This part holds the gear and motor of one joint in a walking robot's leg. 26 are needed a year, for left and right legs alike. Datum: the joint axis where it meets the outer face.
- Gear, behind the face: 20.4 mm square, 13 long, 16 mm pilot, four M2 on a 23 mm circle.
- Motor, parallel to it at 28.4 mm: 21 mm diameter, two M2 17 mm apart. A 12 mm barrel on its face passes outward. It must shift 0.6 mm either way to tension a belt.
- Outside the face: a link bearing, 12 mm bore, from 1 to 5 mm out; a pulley-stem bearing, 6 × 10 × 3, from 8.8 to 11.8 mm out, on the same axis. The stem's set screw is 7.5 mm out.
- The link, 16 mm wide, sweeps 2 mm above the face. It must stop 35° past square, toward the motor.
- Mounting by four M3, 18 × 8 mm apart, on either long side or the motor end, centred on the joint axis, in rows 4.5 and 12.5 mm behind the face.
- Load: 20 N at the foot, 1.4 N·m.

One bearing runs outside a neck and another inside it, both in line with the gear, so I mill housing and journal from one piece of 6061. The block is 61 × 30 × 16 mm. Pockets from behind leave a 2.5 mm floor for gear and motor to seat on.

The journal is 12 mm outside, on a 13.6 mm shoulder 1 mm high that sets the link bearing. Inside, the stem bearing sits against a 0.7 mm lip. The gear's pilot and this seat are bored from the same side, so they stay in line. A 2.4 mm cross hole reaches the set screw.

Motor barrel and screws pass through slots with 0.6 mm of travel each way. The gear's screws are countersunk, because a 2 mm head would touch the passing link. Two holes for a 3 mm stop pin, 20 mm along and 12 mm to either side, let one housing serve left and right. They are reamed to 2.99 mm, since only the press holds the pin.

The model, in CadQuery:

```python
"""Joint housing."""

import math
import cadquery as cq

THREAD_PITCH = {2: 0.4, 3: 0.5, 4: 0.7}
CLEARANCE = {2: 2.4, 3: 3.4, 4: 4.5}
SUNK_HEAD = {2: (4.5, 1.24), 3: (6.72, 1.86), 4: (8.96, 2.48)}  # ISO 10642: across, high
LEAD_IN = 0.3
SEAT_PRESS, PUSH_PLAY = 0.01, 0.01  # outer rings are pressed into N7 seats, inner rings slide on
STOP_PIN_D = 3
STOP_PIN_IN = 5
STOP_PIN_SEAT = STOP_PIN_D - SEAT_PRESS  # only its press holds an m6 pin, so the hole is reamed under size
HOUSING_W, HOUSING_T, HOUSING_NOSE, HOUSING_TAIL, HOUSING_FLOOR = 30, 16, 15, 46, 2.5
MOUNT_HALF, MOUNT_ROWS = 9, (-4.5, -12.5)
MOTOR_OFFSET = 28.4  # centre distance of a 112 mm belt on 36 and 18 teeth
TAKE_UP, SCREW_SLOT_W, GUIDE_PLAY = 0.6, 2.5, 0.1  # each motor slides so far either way in slots, and is clamped with its belt at 5 N a span
GEAR_PILOT_D = 16
GEAR_PILOT_L = 1
GEAR_PCD = 23
GEAR_POCKET, GEAR_POCKET_R = (22.4, 21), 3.5
MOTOR_PCD = 17
MOTOR_POCKET_D, WEB_POCKET = 21.4, (16, 16)
MOTOR_SLOT = (MOTOR_POCKET_D + 2 * TAKE_UP, MOTOR_POCKET_D)
JOURNAL_D = 12
SHOULDER_D = 13.6
SHOULDER_H = 1
STEM_BEARING_D = 10
STEM_BEARING_W = 3
JOURNAL_TOP = 12.5
JOURNAL_BORE = 8.8
JOURNAL_LIP = 0.7
JOURNAL_RELIEF = 10.2
JOURNAL_SEAT_Z = JOURNAL_TOP - JOURNAL_LIP - STEM_BEARING_W
LOCK_Z = 7.5
LOCK_HOLE = 2.4
NOSE_SLOT = (JOURNAL_D + GUIDE_PLAY + 2 * TAKE_UP, JOURNAL_D + GUIDE_PLAY)
GEAR_SPOTS = [(sx * GEAR_PCD / 2 / math.sqrt(2), sy * GEAR_PCD / 2 / math.sqrt(2)) for sx in (1, -1) for sy in (1, -1)]
MOTOR_SPOTS = [(MOTOR_OFFSET, s * MOTOR_PCD / 2) for s in (1, -1)]
MOUNTS = [(a, z) for a in (MOUNT_HALF, -MOUNT_HALF) for z in MOUNT_ROWS]
SIDE_MOUNT_DEPTH, END_MOUNT_DEPTH = 7, 6.5
LINK_W = 16
HOME = 35  # the pin stops a link so far past square to its housing, toward the motor
HOME_Y = 12
HOME_X = (LINK_W + STOP_PIN_D) / 2 / math.cos(math.radians(HOME)) + HOME_Y * math.tan(math.radians(HOME))
HOME_SPOTS = [(HOME_X, s * HOME_Y) for s in (1, -1)]  # the pin stands on the link's side


def pocket(x, size):
    """A rounded pocket, up from the underside to the floor."""
    return (
        cq.Workplane("XY", origin=(x, 0, -HOUSING_T))
        .rect(*size)
        .extrude(HOUSING_T - HOUSING_FLOOR)
        .edges("|Z")
        .fillet(GEAR_POCKET_R)
    )


top = cq.Workplane("XY")
end = cq.Workplane("YZ", origin=(HOUSING_TAIL, 0, 0))

motor_pocket = (
    cq.Workplane("XY", origin=(MOTOR_OFFSET, 0, -HOUSING_T))
    .slot2D(*MOTOR_SLOT)
    .extrude(HOUSING_T - HOUSING_FLOOR)
)
pocket_mouths = cq.selectors.BoxSelector(
    (1 - HOUSING_NOSE, 1 - HOUSING_W / 2, -HOUSING_T - 1),
    (HOUSING_TAIL - 1, HOUSING_W / 2 - 1, -HOUSING_T + 1),
)
body = (
    cq.Workplane("XY", origin=(-HOUSING_NOSE, -HOUSING_W / 2, -HOUSING_T))
    .box(HOUSING_NOSE + HOUSING_TAIL, HOUSING_W, HOUSING_T, centered=False)
    .cut(pocket(0, GEAR_POCKET))
    .cut(motor_pocket)
    .faces("<Z")
    .edges(pocket_mouths)
    .chamfer(LEAD_IN)
    .cut(pocket(MOTOR_OFFSET / 2, WEB_POCKET))
)

shoulder = cq.Workplane("XY").circle(SHOULDER_D / 2).extrude(SHOULDER_H)
journal = (
    cq.Workplane("XY", origin=(0, 0, SHOULDER_H))
    .circle((JOURNAL_D - PUSH_PLAY) / 2)
    .extrude(JOURNAL_TOP - SHOULDER_H)
    .faces(">Z")
    .edges()
    .chamfer(LEAD_IN)
)
seat_r = (STEM_BEARING_D - SEAT_PRESS) / 2
bore = (
    cq.Workplane("XZ")
    .polyline([
        (0, -HOUSING_FLOOR),
        (GEAR_PILOT_D / 2, -HOUSING_FLOOR),
        (GEAR_PILOT_D / 2, GEAR_PILOT_L - HOUSING_FLOOR),
        (JOURNAL_RELIEF / 2, GEAR_PILOT_L - HOUSING_FLOOR),
        (JOURNAL_RELIEF / 2, JOURNAL_SEAT_Z),
        (seat_r, JOURNAL_SEAT_Z),
        (seat_r, JOURNAL_TOP - JOURNAL_LIP),
        (JOURNAL_BORE / 2, JOURNAL_TOP - JOURNAL_LIP),
        (JOURNAL_BORE / 2, JOURNAL_TOP),
        (0, JOURNAL_TOP),
    ])
    .close()
    .revolve(360, (0, 0, 0), (0, 1, 0))
)
# The way to the pulley's set screw, through the journal's wall.
lock_hole = (
    cq.Workplane("XZ", origin=(0, JOURNAL_D / 2, LOCK_Z))
    .circle(LOCK_HOLE / 2)
    .extrude(JOURNAL_D / 2)
)
body = body.union(shoulder).union(journal).cut(bore).cut(lock_hole)

# Slots along x for the motor's nose and screws
body = (
    body.copyWorkplane(top)
    .pushPoints([(MOTOR_OFFSET, 0)])
    .slot2D(*NOSE_SLOT)
    .cutBlind(-HOUSING_FLOOR)
    .copyWorkplane(top)
    .pushPoints(MOTOR_SPOTS)
    .slot2D(SCREW_SLOT_W + 2 * TAKE_UP, SCREW_SLOT_W)
    .cutBlind(-HOUSING_FLOOR)
)

body = (
    body.copyWorkplane(top)
    .pushPoints(GEAR_SPOTS)
    .cskHole(CLEARANCE[2], SUNK_HEAD[2][0], 90, depth=HOUSING_FLOOR)
)

# Blind reamed holes, with their drill a little deeper
body = (
    body.copyWorkplane(top)
    .pushPoints(HOME_SPOTS)
    .cskHole(STOP_PIN_SEAT, STOP_PIN_SEAT + 2 * LEAD_IN, 90, depth=STOP_PIN_IN + 0.3)
    .copyWorkplane(top)
    .pushPoints(HOME_SPOTS)
    .hole(STOP_PIN_SEAT - 0.2, STOP_PIN_IN + 0.8)
)

for s in (1, -1):
    side_holes = (
        cq.Workplane("XZ", origin=(0, s * HOUSING_W / 2, 0))
        .pushPoints(MOUNTS)
        .circle(3 / 2)
        .extrude(s * SIDE_MOUNT_DEPTH)
    )
    body = body.cut(side_holes)

# Blind threads, with their tap drill three pitches deeper
body = (
    body.copyWorkplane(end)
    .pushPoints(MOUNTS)
    .hole(3, END_MOUNT_DEPTH)
    .copyWorkplane(end)
    .pushPoints(MOUNTS)
    .hole(3 - THREAD_PITCH[3], END_MOUNT_DEPTH + 3 * THREAD_PITCH[3])
)

result = body
```
